The top pulley of a sampler's lift belt turns together with its axle, and this is the axle, needed 200 times a year and exposed to acid fumes. From the front face of the front bearing, the parts on it are a 684 bearing (bore 4 mm, inner ring 5.6 mm across) from 0 to 4 mm, a spacer to 7.5, the pulley (bore 4.01) to 14.5, a second 684 to 18.5 and a last spacer to 22; both spacers have 4.1 mm bores. The belt pulls up to 25 N on the pulley, which turns at up to 180 rpm, the pulley must not slip on the axle, and the axle has to slide in from the front after the pulley is in place.

Strength is no issue: 25 N between the bearings bends the 4 mm shank with about 85 N mm, or 14 MPa. The task is to lock five loose parts together and still slide in.

A head at the front and an M3 thread at the back let one nut clamp the whole 22 mm stack, so friction drives the pulley without a key or set screw. The head is 5.4 mm across, inside the 5.6 mm inner ring, and cannot rub on the bearing's shield. A plain disc would leave nothing to hold it by, and the axle could turn with the nut before the stack is tight. So the head has a screwdriver slot across its front, 0.8 mm wide and 0.5 mm deep, which leaves 0.3 mm of its thickness.

The shank is ground to 3.99 mm for a sliding fit. It ends at 20 mm, inside the last spacer, so the nut bears on the spacer and never on the shank's end. The thread is full from 21.2 to 25.5 mm, which leaves about 1 mm showing past the nut. Stainless 303 turns well and needs no coating.

The part in CadQuery (millimetres):

```python
"""Cap axle."""

import cadquery as cq

EDGE = 0.5
B684 = (4, 9, 4, 5.6)
AXLE_FIT = B684[0] - 0.01
AXLE_HEAD_D = 5.4
AXLE_HEAD = 0.8
AXLE_SLOT_W = 0.8  # a screwdriver holds the axle here while the nut is tightened
AXLE_SLOT_DEPTH = 0.5
AXLE_SHANK = 20
AXLE_L = 25.5
AXLE_THREAD = 3


def turned_solid(outside):
    """Revolves (diameter, z) corners about z."""
    profile = [(0, outside[0][1]), *outside, (0, outside[-1][1])]
    return (
        cq.Workplane("XZ")
        .polyline([(d / 2, z) for d, z in profile])
        .close()
        .revolve(360, (0, 0), (0, 1))
    )


AXLE_OUTSIDE = [(AXLE_HEAD_D, -AXLE_HEAD), (AXLE_HEAD_D, 0), (AXLE_FIT, 0), (AXLE_FIT, AXLE_SHANK - EDGE), (AXLE_THREAD, AXLE_SHANK),
                (AXLE_THREAD, AXLE_L - 0.4), (AXLE_THREAD - 0.8, AXLE_L)]

# half of the box's height lies in the head
slot = cq.Workplane("XY", origin=(0, 0, -AXLE_HEAD)).box(2 * AXLE_HEAD_D, AXLE_SLOT_W, 2 * AXLE_SLOT_DEPTH)

result = turned_solid(AXLE_OUTSIDE).cut(slot)
```
